Body panel for the rear of an indoor vehicle, 150 a year. It wraps the end and part of both sides. Datum: x = 0 on the centre line, z from the ground, y rearwards.

It joins the front panel at y = 265, where the body is 780 wide. The rear face is at y = 500, the corners have a 60 radius, and the height runs from z = 130 to 398.

The rear face must pass or hold:
- a battery, 360 wide, z = 149 to 325, behind a door on M4 screws at x = ±208, z = 160, 240 and 320
- three 70 mm control cups at (-270, 346), (-270, 240) and (270, 346)
- charging contacts in a 76 x 80 field at (275, 220), with M4 screws 38 and 50 off its centre
- two aerials with 12 mm studs at (±130, 372)

A speaker sits behind the right side, which here means +x, at y = 355, z = 190. The inside needs air. The load is only its fittings.

One strip of 2 mm S235 makes the whole panel. All openings are laser-cut in the flat, where they are accurate to each other, and then the two corners are rolled to the 60 radius. At 150 a year a press tool would not pay.

The battery opening is 400 x 186, centred at z = 240. That leaves 20 at each side of the pack, 8 above and 2 below. Its corners have a 6 mm radius. The cups get 70 mm holes and are welded in, so controls sit behind the surface. The aerial holes are 12.4.

Each side has five upright slots, 5 x 24, at a pitch of 20 round y = 355. They let air through on both sides, and sound on the right.

The skin has no threads: its M4 holes are 4.5 clearance. It is butt-welded to the front panel, and its edges are dressed before powder coating.

The model, in CadQuery:

```python
"""Rear skin."""

import cadquery as cq

WIDTH, LENGTH, CORNER = 780, 1000, 60
HALF_W, HALF_L = WIDTH / 2, LENGTH / 2
SKIN = 2
SHELL_Z = 130
SHELL_TOP = 398
SEAM_Y = 265
PANEL_Z = 346  # middle line of the controls
STOP_RECESS = 70
VENT_Y, VENT_Z, VENT_PITCH, VENT_COUNT, VENT_W, VENT_H = 355, 190, 20, 5, 5, 24
DOOR_Z, DOOR_OPENING, DOOR_CORNER, DOOR_LAP = 240, (400, 186), 6, 16
DOOR_SCREW_X, DOOR_SCREW_Z = (DOOR_OPENING[0] + DOOR_LAP) / 2, (-80, 0, 80)
DOOR_SCREWS = [(s * DOOR_SCREW_X, z) for s in (-1, 1) for z in DOOR_SCREW_Z]
REAR_CUP_X, ISOLATOR_Z, AERIAL_X, AERIAL_Z = 270, 240, 130, 372
REAR_CUPS = [(-REAR_CUP_X, PANEL_Z), (-REAR_CUP_X, ISOLATOR_Z), (REAR_CUP_X, PANEL_Z)]  # stop button, isolator, brake release
CHARGER_X = 275
CHARGER_Z = 220
CHARGER_HOLES = (38, 50)
CHARGER_OPENING = (76, 80)
CHARGER_CORNER = 4
CLEAR = {3: 3.4, 4: 4.5, 5: 5.5, 6: 6.6, 8: 9, 10: 11}


def corners(x, y):
    return [(x, y), (-x, y), (-x, -y), (x, -y)]


def around(centres, points):
    return [(x + u, y + v) for x, y in centres for u, v in points]


def block(inset):
    """The rear body with rounded rear corners, set in from the outside of the skin."""
    return (
        cq.Workplane("XY", origin=(0, SEAM_Y, SHELL_Z))
        .box(WIDTH - 2 * inset, HALF_L - SEAM_Y - inset, SHELL_TOP - SHELL_Z, centered=(True, False, False))
        .edges("|Z and >Y")
        .fillet(CORNER - inset)
    )


def opening(x, z, size, radius):
    """A rounded rectangular opening through the rear wall."""
    return (
        cq.Workplane("XZ", origin=(x, HALF_L, z))
        .rect(*size)
        .extrude(SKIN)
        .edges("|Y")
        .fillet(radius)
    )


vents = (
    cq.Workplane("YZ", origin=(0, VENT_Y, VENT_Z))
    .rarray(VENT_PITCH, 1, VENT_COUNT, 1)
    .slot2D(VENT_H, VENT_W, 90)
    .extrude(HALF_W, both=True)
)

rear_holes = (
    cq.Workplane("XZ", origin=(0, HALF_L, 0))
    .pushPoints(REAR_CUPS)
    .circle(STOP_RECESS / 2)
    .pushPoints([(-AERIAL_X, AERIAL_Z), (AERIAL_X, AERIAL_Z)])
    .circle(6.2)
    .pushPoints(around([(0, DOOR_Z)], DOOR_SCREWS) + around([(CHARGER_X, CHARGER_Z)], corners(*CHARGER_HOLES)))
    .circle(CLEAR[4] / 2)
    .extrude(SKIN)
)

result = (
    block(0)
    .cut(block(SKIN))
    .cut(vents)
    .cut(opening(0, DOOR_Z, DOOR_OPENING, DOOR_CORNER))
    .cut(opening(CHARGER_X, CHARGER_Z, CHARGER_OPENING, CHARGER_CORNER))
    .cut(rear_holes)
)
```
